Job: the outer side wall beside the right-hand gearbox of a drive module. It ties the gearbox to the module's middle section, whose panels, floor, lids and electrics weigh about 35 kg and hang between four such walls, together with about 13 kg of braces to the next modules.

From the module's middle (x), its centreline (y) and the floor (z):
- Foot: top face z 36. M14 bolts at x 590 and 740, y 84, clamp your part between the foot and a packing plate under the gearbox. Their nuts sit at z 71 and are tightened from outside.
- Gearbox: foot rails out to y 100; end face x 815, with an M14 bolt at y 84, z 108. The end cap on its output, about 160 mm across round x 704, z 229, stands out to y 105.
- Side panel: inner face y 137, edge x 472. Six M8 screws from outside, alternately at x 414 and 452, from z 371 down in steps of 51.5.
- End lid: slopes at 53.5°; one M8 screw at x 546.3, y 88, z 376.

120 a year.

Four neighbours in four planes, and no press tools: one 5 mm S235 blank, laser-cut and folded five times, reaches them all without a weld.

The wall stands with its outer face at y 111, 6 mm clear of the gearbox's rails and 1 mm clear of its end cap. A 45° flare carries it out to y 137, where a tongue lies flat behind the panel. The bottom edge folds in under the gearbox and is clamped by the two M14 bolts. A tab folds round the gearbox's end to the third bolt, and a sloped lip carries the lid.

The panel and lid screws come from outside, so tongue and lip have pressed-in M8 nuts. Two windows, 59 and 67 mm wide, let a spanner reach the foot nuts. The wall ends at z 38, so it never sits on the foot and only the folded flange bears.

The flare's four 7.1 mm holes, for pressed-in cable standoffs, end 3.7 mm from its bends, and folding would pull them oval. Leave them out of the laser cut and drill them after folding.

The model, in CadQuery:

```python
"""Outer cheek right."""

import math
import cadquery as cq

THIN = 3
STOUT = 5
CLEAR = {4: 4.5, 5: 5.5, 6: 6.6, 8: 9, 10: 11, 12: 13.5, 14: 15.5, 16: 17.5, 20: 22}
CLINCH = {4: 5.4, 5: 6.4, 6: 8.7, 8: 10.5}  # holes for self-clinching nuts
STANDOFF_D = 7.1
SLIT = (13, 4)  # for a cable tie
SLIT_PITCH = 11
PAD_T = 8
SOLE_T = 10
CORE_T = 8
CORE_Z = PAD_T + SOLE_T
FOOT_Z = CORE_Z + CORE_T + SOLE_T
BOX_END = 815
BOX_BOLT_Y = 84
FOOT_BOLTS = [(590, BOX_BOLT_Y), (740, BOX_BOLT_Y)]
END_BOLT_Z = 108
CHEEK_Y = 111
TONGUE_Y = 137
FLARE_X, FLARE_ANGLE = 512, 45
CHEEK_LOW, CHEEK_STEP = 38, 176
PANEL_X = 472
FLANGE_X = 460
PANEL_LOW = 92
PANEL_TOP = 419
PANEL_SCREWS = [((414, 452)[k % 2], 371 - 51.5 * k) for k in range(6)]
LID_Z = PANEL_TOP + THIN
SLOPE_X, SLOPE_ANGLE = 516, 53.5
SLOPE_SCREW = (55, 88)  # down the slope, across
EARTH_STUD = (800, 57)


def sin(angle):
    return math.sin(math.radians(angle))


def cos(angle):
    return math.cos(math.radians(angle))


def tan(angle):
    return math.tan(math.radians(angle))


def outline(sheet, points):
    """Draws a polygon on the workplane; a point (x, y, r) is a corner rounded by r."""
    corners = [cq.Vector(p[0], p[1]) for p in points]
    runs = []
    for k, (point, corner) in enumerate(zip(points, corners)):
        if len(point) == 2:
            runs.append([corner])
            continue
        back, on = ((corners[(k + step) % len(corners)] - corner).normalized() for step in (-1, 1))
        half = back.getAngle(on) / 2
        reach, bulge = point[2] / math.tan(half), point[2] / math.sin(half) - point[2]
        runs.append([corner + back * reach, corner + (back + on).normalized() * bulge, corner + on * reach])
    sheet = sheet.moveTo(runs[0][-1].x, runs[0][-1].y)
    for run in runs[1:] + runs[:1]:
        sheet = sheet.lineTo(run[0].x, run[0].y)
        if len(run) == 3:
            sheet = sheet.threePointArc(run[1], run[2])
    return sheet.close()


def setback(angle, radius):
    """From the corner where two faces would meet to the start of the bend between them."""
    return radius * tan(abs(angle) / 2)


def flange(a, b, length, corner=5):
    """A square bend inward along the cheek's edge a-b, with a plain flange of that length beyond it."""
    along = cq.Vector(b[0] - a[0], 0, b[1] - a[1])
    section = cq.Plane(origin=(b[0], CHEEK_Y, b[1]), xDir=along.cross(cq.Vector(0, -1, 0)), normal=along * -1)
    r = 2 * STOUT
    return (
        cq.Workplane(section)
        .moveTo(0, 0)
        .threePointArc((r * sin(45), r - r * cos(45)), (r, r))
        .lineTo(r, r + length)
        .lineTo(STOUT, r + length)
        .lineTo(STOUT, r)
        .threePointArc((STOUT * sin(45), r - STOUT * cos(45)), (0, STOUT))
        .close()
        .extrude(along.Length)
        .faces("<Y")
        .edges(cq.selectors.LengthNthSelector(0))
        .fillet(corner)
    )


def upright(y):
    """The workplane at y with coordinates x and z; a sheet on it grows toward -y."""
    return cq.Workplane("XZ", origin=(0, y, 0))


CHEEK_TOP = PANEL_TOP - 1
CHEEK_END = BOX_END - STOUT
FLARE_START = FLARE_X + setback(FLARE_ANGLE, STOUT)
FLARE_END = FLARE_START - (TONGUE_Y - CHEEK_Y) / sin(FLARE_ANGLE) + setback(FLARE_ANGLE, STOUT) + setback(FLARE_ANGLE, 2 * STOUT)
# the flare's coordinates run on from those of the cheek
FLARE = cq.Plane(
    origin=(
        FLARE_START - STOUT * sin(FLARE_ANGLE) - FLARE_START * cos(FLARE_ANGLE),
        CHEEK_Y + STOUT - STOUT * cos(FLARE_ANGLE) + FLARE_START * sin(FLARE_ANGLE),
        0,
    ),
    xDir=(cos(FLARE_ANGLE), -sin(FLARE_ANGLE), 0),
    normal=(-sin(FLARE_ANGLE), -cos(FLARE_ANGLE), 0),
)
FLARE_CLIPS = [((FLARE_START + FLARE_END) / 2 + x, z) for x in (-8, 8) for z in (257, 313)]
SLOPE = cq.Plane(
    origin=(SLOPE_X, 0, LID_Z),
    xDir=(cos(SLOPE_ANGLE), 0, -sin(SLOPE_ANGLE)),
    normal=(sin(SLOPE_ANGLE), 0, cos(SLOPE_ANGLE)),
)


def on_slope(down, under):
    """A point of the cheek, so far down the end lid's slope and so far under that lid."""
    point = SLOPE.toWorldCoords((down, 0, -THIN - under))
    return point.x, point.z


fold_z, lip, relief = FOOT_Z + 2 * STOUT, 2 * STOUT, 2 * STOUT + 3
flange_x, lip_from, lip_to = (527, 785), 34, 96
reach = CHEEK_Y - 2 * STOUT

# cheek
bottom = [
    (FLARE_START, CHEEK_LOW),
    (flange_x[0] - STOUT, CHEEK_LOW),
    (flange_x[0] - STOUT, fold_z + 3),
    (flange_x[0], fold_z + 3),
    (flange_x[0], fold_z),
    (flange_x[1], fold_z),
    (flange_x[1], fold_z + 3),
    (flange_x[1] + STOUT, fold_z + 3),
    (flange_x[1] + STOUT, CHEEK_LOW),
    (CHEEK_END, CHEEK_LOW, 3),
]
knee = on_slope((on_slope(0, 0)[1] - CHEEK_STEP) / sin(SLOPE_ANGLE), 0)
notch = [
    on_slope(*p)
    for p in (
        (lip_to + STOUT, 0),
        (lip_to + STOUT, relief),
        (lip_to, relief),
        (lip_to, lip),
        (lip_from, lip),
        (lip_from, relief),
        (lip_from - STOUT, relief),
        (lip_from - STOUT, 0),
        (3, 0),
    )
]
sheet = outline(
    upright(CHEEK_Y),
    [*bottom, (CHEEK_END, 150, 5), (792, CHEEK_STEP, 10), (*knee, 40), *notch, (FLARE_START, CHEEK_TOP)],
)
sheet = outline(sheet, [(528, 230, 6), (580, 230, 14), (580, 187, 14), (540, 187, 8), (528, 200, 8)])
for x0, x1 in ((563, 622), (723, 790)):  # spanner windows at the foot bolts
    sheet = outline(sheet, [(x0, 69, 9), (x1, 69, 9), (x1, 113, 8), (x1 - 13, 126, 8), (x0 + 13, 126, 8), (x0, 113, 8)])
sheet = outline(sheet, [(529, 60, 9), (548, 60, 9), (548, 127, 9), (529, 127, 9)])
cheek = (
    sheet.pushPoints([(690, 72)])
    .circle(24 / 2)
    .pushPoints([EARTH_STUD])
    .circle(CLEAR[8] / 2)
    .pushPoints([(577, 297 - SLIT_PITCH / 2), (577, 297 + SLIT_PITCH / 2)])
    .slot2D(*SLIT)
    .extrude(STOUT)
)

# flanges at the foot, under the end lid and at the end of the box
foot_flange = flange((flange_x[0], fold_z), (flange_x[1], fold_z), reach - 62).cut(
    cq.Workplane("XY", origin=(0, 0, FOOT_Z)).pushPoints(FOOT_BOLTS).circle(CLEAR[14] / 2).extrude(7, both=True)
)
lid_flange = flange(on_slope(lip_to, lip), on_slope(lip_from, lip), reach - 74).cut(
    cq.Workplane(SLOPE).pushPoints([SLOPE_SCREW]).circle(CLINCH[8] / 2).extrude(15, both=True)
)
end_flange = flange((CHEEK_END, 74), (CHEEK_END, 142), reach - 52, 16).cut(
    cq.Workplane("YZ", origin=(BOX_END, 0, 0))
    .pushPoints([(BOX_BOLT_Y, END_BOLT_Z)])
    .circle(CLEAR[14] / 2)
    .extrude(7, both=True)
)

# flare
flare_bend = (
    cq.Workplane("YZ", origin=(FLARE_START, 0, 0))
    .moveTo(CHEEK_Y - STOUT, CHEEK_LOW)
    .rect(STOUT, CHEEK_TOP - CHEEK_LOW, centered=False)
    .revolve(FLARE_ANGLE, (CHEEK_Y + STOUT, 0), (CHEEK_Y + STOUT, -1))
)
flare = (
    cq.Workplane(FLARE)
    .polyline([(FLARE_START, CHEEK_LOW), (FLARE_START, CHEEK_TOP), (FLARE_END, CHEEK_TOP), (FLARE_END, PANEL_LOW)])
    .close()
    .pushPoints(FLARE_CLIPS)
    .circle(STANDOFF_D / 2)
    .pushPoints([((FLARE_START + FLARE_END) / 2, 404)])
    .circle(CLEAR[8] / 2)
    .extrude(STOUT)
)

# tongue
root = FLARE.toWorldCoords((FLARE_END, 0, 0)).x - 2 * STOUT * sin(FLARE_ANGLE)
low, high = PANEL_LOW + 9, PANEL_TOP - 10
tongue_bend = (
    cq.Workplane("YZ", origin=(root, 0, 0))
    .moveTo(TONGUE_Y - STOUT, PANEL_LOW)
    .rect(STOUT, CHEEK_TOP - PANEL_LOW, centered=False)
    .revolve(FLARE_ANGLE, (TONGUE_Y - 2 * STOUT, 0), (TONGUE_Y - 2 * STOUT, -1))
)
tongue = (
    outline(
        upright(TONGUE_Y),
        [
            (root, PANEL_LOW),
            (root, CHEEK_TOP),
            (PANEL_X, CHEEK_TOP),
            (FLANGE_X + 3, high),
            (399, high, 8),
            (399, low, 8),
            (FLANGE_X + 3, low),
            (PANEL_X, PANEL_LOW),
        ],
    )
    .pushPoints(PANEL_SCREWS)
    .circle(CLINCH[8] / 2)
    .extrude(STOUT)
)

result = (
    cheek.union(foot_flange)
    .union(lid_flange)
    .union(end_flange)
    .union(flare_bend)
    .union(flare)
    .union(tongue_bend)
    .union(tongue)
)
```
